- One of four guides that join a robot's lifting head to the carriage driven by its screw.
- Runs in a ball bush with two cages, 16 mm bore and 103 mm long, over a stroke of 200 mm.
- Lower end: stands in a 16.02 mm seat, 4 mm deep. An M8 screw enters 12 mm from below.
- Upper end: the same seat, facing down, with an M8 stud that enters 13 mm. The two seat floors are 328 mm apart.
- Two rubber buffers with a bore of about 15.5 mm are pushed on.
- Load with the head raised: 50 N sideways, acting 290 mm above the bush, and 95 N down.
- The head must not visibly sway. Dry, covered space.
- Yearly need: 400.

Balls rolling on the rod would mark soft steel, so it is hardened and ground shafting, 16 mm to suit the bush. Only the ends are worked: faced to 328 mm, chamfered 1 mm and tapped M8, 16 mm deep. The ground surface stays as bought.

The raised position decides whether 16 mm is enough. As a plain cantilever the rod carries 50 × 290 = 14,500 N mm over 402 mm³, or 36 MPa. That is far below what the steel stands, so stiffness matters more. The upper seat would move about 0.4 mm. A 12 mm rod would move about three times as far, since stiffness goes with the fourth power of the diameter.

The square faces bear on the seat floors, so all four rods set the same distance between carriage and head. The chamfers help the rod into its seats and the buffers over its ends.

The model, in build123d:

```python
"""Lift rod."""

from build123d import *

LOW = (Align.CENTER, Align.CENTER, Align.MIN)
HIGH = (Align.CENTER, Align.CENTER, Align.MAX)
UP = (0, 0, 1)
DOWN = (0, 0, -1)
PITCH = {3: 0.5, 4: 0.7, 5: 0.8, 6: 1, 8: 1.25, 10: 1.5}
PLATE_T = 8
CARRIAGE_Z = 426
ROD_D = 16
ROD_THREAD = 16
LIFT_PLATE_Z = 754
ROD_SUNK = 4
ROD_Z = CARRIAGE_Z + PLATE_T - ROD_SUNK
ROD_L = LIFT_PLATE_Z + ROD_SUNK - ROD_Z


def at(point, normal=UP, x_dir=None):
    """A place on a face, its z pointing out of the face."""
    return Location(Plane(point, x_dir=x_dir, z_dir=normal))


def tapped(d, depth):
    """A blind thread with its run-out, down from each current location."""
    Cylinder(d / 2, depth, align=HIGH, mode=Mode.SUBTRACT)
    Cylinder((d - PITCH[d]) / 2, depth + 2 * PITCH[d], align=HIGH, mode=Mode.SUBTRACT)


def profile_ends(length):
    return [at((0, 0, length)), at((0, 0, 0), DOWN)]


with BuildPart() as rod:
    Cylinder(ROD_D / 2, ROD_L, align=LOW)  # h6 shafting
    chamfer(rod.edges().filter_by(GeomType.CIRCLE), 1)
    with Locations(*profile_ends(ROD_L)):
        tapped(8, ROD_THREAD)

result = rod.part
```
